Two side plates flank each track of a robot and hold the two bearings of its drive shaft. This part keeps the plates parallel, at the right distance and in line with each other.

- Plates: 5 mm thick, inner faces 160 mm apart. Each has a drilled 12 mm hole on the part's axis, and there are two such positions a track.
- The plates must come off for service, from their outer faces.
- Steel track links pass 28 mm above the part's axis.
- Lengthwise load when the robot turns: at most 540 N, pull or push.
- Surroundings: wet floors and peroxide fog.
- Quantity: 120 a year.

Screws in clearance holes would set the distance but let the plates shift sideways. So each end of the bar has a spigot that locates in the plate's drilled hole, and a shoulder that sets the distance.

The bar is 20 mm 6061-T6, 160 mm between shoulders. Its radius of 10 mm stays 18 mm clear of the track links. The spigots are 11.9 mm across, which limits the play in the hole to 0.1 mm. They are 4.5 mm long in a 5 mm plate, so a washer outside presses on the plate and not on the spigot.

Both ends are tapped M8, 24 mm deep. That leaves nearly 2 mm of wall round the thread in the spigot, and the 540 N is small for such a screw. Bright bar needs only facing, stepping and tapping on the lathe, then anodising against the wet.

CAD program (build123d, mm):

```python
"""Tie bar. Its spigots stand in drilled holes of both side plates, and so line up the drive shaft's two bearings."""

import math
from build123d import *

SIDES = (-1, 1)
COARSE = {3: 0.5, 4: 0.7, 5: 0.8, 6: 1, 8: 1.25}  # thread pitches
POINT = math.tan(math.radians(20))  # depth of a 140 degree drill point, per mm of radius
LEAD = 0.5  # lead-in chamfer
TIE_THREAD = 24
FRAME_HALF = 80
TIE_D = 20
SPIGOT_D, SPIGOT_L, SPIGOT_PLAY = 12, 4.5, 0.1


def half_section(*points):
    """The face that is revolved about z, from corners (radius, height); a third number chamfers that corner."""
    outline = []
    for k, point in enumerate(points):
        here = Vector(point[:2])
        neighbours = [Vector(points[k - 1][:2]), Vector(points[(k + 1) % len(points)][:2])]
        outline += [here + (other - here).normalized() * point[2] for other in neighbours] if len(point) > 2 else [here]
    return Face(Wire.make_polygon([(p.X, 0, p.Y) for p in outline]))


def tap_hole(d, depth):
    """A blind tapped hole down from z = 0, with the drill's run-out under the thread."""
    core, drilled = (d - COARSE[d]) / 2, depth + 3 * COARSE[d]
    return Solid.revolve(half_section((0, 0), (d / 2, 0), (d / 2, -depth), (core, -depth), (core, -drilled), (0, -drilled - core * POINT)), 360, Axis.Z)


def facing(at, way):
    """A place whose z axis points that way."""
    return Plane(at, z_dir=way).location


pilot, end = (SPIGOT_D - SPIGOT_PLAY) / 2, FRAME_HALF + SPIGOT_L
half = [(TIE_D / 2, FRAME_HALF, LEAD), (pilot, FRAME_HALF), (pilot, end, LEAD), (0, end)]
with BuildPart() as bar:
    revolve(half_section(*half, *[(r, -z, *edge) for r, z, *edge in half[::-1]]), Axis.Z)
    with Locations(*[facing((0, 0, s * end), (0, 0, s)) for s in SIDES]):
        add(tap_hole(8, TIE_THREAD), mode=Mode.SUBTRACT)

result = bar.part
```
